An underwater vehicle lets this weight fall when something goes wrong, and so rises to the surface.
- It hangs from the flat face of a Ø50 holding magnet, 250 N without current. A coil cancels the magnet to release it.
- It sits in a guide tube of Ø68 bore and leaves through a Ø70 hole in the vehicle's skin.
- Room below the magnet's face: 42 mm, so that nothing stands out of the skin.
- It must take at least 0.75 kg off the vehicle, weighed in sea water.
- It must fall freely at any moderate tilt, and must not cling once the coil is on.
- It stays in salt water for a day at a time.
- Needed: 20 a year, plus spares for those dropped.

The magnet decides the material: it must be magnetic steel, which rules out lead and 316. A plain cylinder turned from S235 bar is cheap enough to lose.

Ø64 by 40 high weighs 1.0 kg, or 0.87 kg in sea water. On bare steel the magnet holds about 25 times the weight, so even through a coating knocks do not shake it off. In the Ø68 bore there are 2 mm all round for water to pass, and the weight can tilt only about 7°. The lower edge has a 3 mm chamfer and the upper one 1 mm.

It is zinc plated and painted all over, the upper face included. The coating slows rust, and also leaves a thin gap to the magnet, so that leftover magnetism does not hold the weight once the coil is on.

The part in build123d (millimetres):

```python
"""Drop weight."""

from build123d import *

WEIGHT_D, WEIGHT_HEIGHT = 64, 40
WEIGHT_OUTSIDE = [(0, WEIGHT_D / 2 - 3), (3, WEIGHT_D / 2), (WEIGHT_HEIGHT - 1, WEIGHT_D / 2), (WEIGHT_HEIGHT, WEIGHT_D / 2 - 1)]


def turn(outside, inside=None, axis=Axis.X, mode=Mode.ADD):
    """Revolves two profiles of (place along the axis, radius[, radius of the arc that ends there])."""
    inside = inside or [(outside[0][0], 0), (outside[-1][0], 0)]
    points = [*outside, *reversed(inside), outside[0]]
    with BuildSketch(Plane.XY if axis == Axis.X else Plane.ZX) as half:
        with BuildLine():
            for start, end in zip(points, points[1:]):
                if len(end) > 2:
                    RadiusArc(start[:2], end[:2], end[2])
                else:
                    Line(start[:2], end)
        make_face()
    revolve(half.sketch, axis, mode=mode)


with BuildPart() as weight:
    turn(WEIGHT_OUTSIDE, axis=Axis.Z)

result = weight.part
```
